Two upright seals are needed on each of a refrigerated cart's two doors, 2,000 a year. With the top and bottom seals they form a closed ring, 727.4 x 622.7 mm on its centre line, and the ring must be airtight at the corners.

The shut door's back is 15 mm from the cabinet's steel face. That gap varies by about 1 mm. A magnetic strip, 9 x 3 mm in section, is supplied to hold the door shut, and must sit in the seal.

On the door's back a plastic channel runs along the centre line. Its mouth is 4 mm wide between lips 1.5 mm thick; behind them it is 8 mm wide, and 7.5 mm deep from the door's back. The seal must push in by hand and pull out for replacement. It may cover 12 mm to each side of the centre line.

It is cold inside, 24 °C outside, and wiped with detergent.

The gap varies, so the seal must stretch and fold while its magnet stays on the steel. A hollow bellows in soft TPE does this. The section is constant, hence extruded, and the ends are mitred at 45 degrees and welded to the top and bottom seals, which makes the ring airtight.

Free height is 15.3 mm, so the shut door presses it in by 0.3 mm. Beyond that the magnet draws the bellows out to the face. The magnet's pocket leaves 1 mm of TPE before the steel, to keep the pull strong. The pocket is 9.4 x 3.3 mm, because in one of the strip's own size, 9 x 3 mm, a strip about 600 mm long would bind in the soft TPE as it is slid in. The added depth lies away from the steel, which leaves walls of 0.8 mm beside the pocket and 0.7 mm behind it. The top and bottom seals need the same pocket, so that the walls meet at the welds.

The base is 22 mm wide and lies on the door. Below it a hollow arrowhead enters the channel. Its barbs are 5.4 mm across, 0.7 mm wider than the mouth on each side, and catch directly behind the lips. Being hollow and soft, they fold to go in and come out. The tip ends 1 mm above the channel's floor.

CAD program (CadQuery, mm):

```python
"""Short gasket."""

import cadquery as cq

FRONT = -315
SKIN = 0.8
LIGHT = 1.5
DOOR_Z = (221, 872)
DOOR_BACK = -330
SEAL_IN, SEAL_W, SEAL_H = 13, 22, FRONT - DOOR_BACK + 0.3  # the shut door presses the gasket's bellows in
MOUTH = 4
BARB = 0.7
RETAINER_T = 1.5
MAGNET_W = 9
MAGNET_T = 3
POCKET_W, POCKET_T = MAGNET_W + 0.4, MAGNET_T + 0.3  # play, so that the long magnet slides into the soft TPE
DOOR_IN = DOOR_Z[0] + SKIN, DOOR_Z[1] - LIGHT
SEAL_Z = DOOR_IN[1] - DOOR_IN[0] - 2 * SEAL_IN


def symmetric(half):
    return half + [(-u, v) for u, v in reversed(half)]


DART = [(0.8, -6.5), (MOUTH / 2 + BARB, -RETAINER_T), (MOUTH / 2 - 0.1, -RETAINER_T), (MOUTH / 2 - 0.1, 0)]  # a hollow arrowhead
BELLOWS = [(SEAL_W / 2, 0), (SEAL_W / 2, 3), (7.5, 5.5), (10, 8), (MAGNET_W / 2 + 1, SEAL_H - 1 - MAGNET_T), (MAGNET_W / 2 + 1, SEAL_H)]  # lets the magnet follow the cabinet
GASKET = symmetric(DART + BELLOWS)
GASKET_HOLES = [symmetric([(SEAL_W / 2 - 1, 1), (SEAL_W / 2 - 1, 2.5), (6, 5.5), (8.5, 8), (MAGNET_W / 2 + 0.5, SEAL_H - 2 - MAGNET_T)]),
                symmetric([(POCKET_W / 2, SEAL_H - 1 - POCKET_T), (POCKET_W / 2, SEAL_H - 1)]), symmetric([(0.3, -5), (1.2, -2.4), (1, 0)])]
length = SEAL_Z

profile = cq.Workplane("YZ").polyline(GASKET).close()
for hole in GASKET_HOLES:
    profile = profile.polyline(hole).close()

mitres = (
    cq.Workplane("XY")
    .polyline([(30 - length / 2, -30), (length / 2 - 30, -30), (length / 2 + 30, 30), (-30 - length / 2, 30)])
    .close()
    .extrude(99, both=True)
)

result = profile.extrude(length / 2 + 30, both=True).intersect(mitres)
```
